A drive wheel's hub turns on two 6801 bearings (12 × 21 × 5 mm, inner ring 14.9 mm outside) on a fixed 12 mm journal. The outer rings are pressed against the two faces of a web in the hub, 6.00 mm thick with an 18.5 mm opening. This part stands on the journal between the inner rings, and one M5 screw clamps the stack endwise. Once clamped, the pair must have no play, since the wheel also carries a gear whose backlash is set to a tenth of a millimetre. The part itself stands still while the hub turns round it. Twenty are needed a year.

Only the length of this ring really matters. If it matched the 6.00 mm web, both bearings would keep their internal play and the gear could rock. It is therefore drawn 5.94 mm long, the length for a typical pair: the screw draws the inner rings 0.06 mm closer together than the outer ones, which takes up 0.05 mm of play and preloads the pair by 0.01 mm. An error of 0.01 mm could lose that preload, and a few hundredths could overload the bearings, so the two end faces must be parallel and the length measured.

No fixed length surely meets this need. Bearings of this bore with normal clearance have 0.003 to 0.018 mm of radial play. If 0.005 mm is left after pressing in, the rings can still shift about 2 × √(0.11 × 0.005) = 0.05 mm endwise, where 0.11 mm is what the groove radii together exceed the 2.4 mm ball by. A 5.97 mm ring would then leave about 0.02 mm of play. If 0.010 mm is left, the shift is 0.07 mm, and even 5.94 mm is too long. So each ring is fitted to its own bearings: turn it 6.00 mm long, clamp the pair, measure the hub's end play, and face the ring shorter by that play plus 0.01 mm. The ring can't pass through a bearing, so one bearing must first come out, and not by a push on its inner ring, which would load the balls. Warm the bare hub to 100 °C: its aluminium seat then grows about 0.02 mm more than the steel outer ring, twice the 0.01 mm press fit, and the bearing slides out. Put it back warm too, hold both outer rings against the web while the hub cools, clamp and measure again, and repeat if any play is left.

It is turned from 6061-T6 bar. The 12.1 mm bore slides over the journal. The 14.5 mm outside stays within the inner rings' 14.9 mm, so it can't rub on the outer rings, and clears the turning web by 2 mm all round.

The part in CadQuery (millimetres):

```python
"""Hub spacer."""

import cadquery as cq

BEARINGS = {"608": (8, 22, 7, 12.5), "684": (4, 9, 4, 5.6), "685": (5, 11, 5, 6.9), "6800": (10, 19, 5, 12.9), "6801": (12, 21, 5, 14.9), "6802": (15, 24, 5, 17.9)}  # bore, outside, width, inner ring
SPACER_PLAY = 0.1
STUB_ABUT_D = 14.5
HUB_WEB = 6
HUB_PLAY, HUB_PRELOAD = 0.05, 0.01  # the spacer is shorter than the web by both, for a typical pair of bearings; turn it as long as the web, then face it to fit its own pair


bearing = "6801"
outside = STUB_ABUT_D
length = HUB_WEB - HUB_PLAY - HUB_PRELOAD

bore = BEARINGS[bearing][0] + SPACER_PLAY

result = cq.Workplane("XY").circle(outside / 2).circle(bore / 2).extrude(length)
```
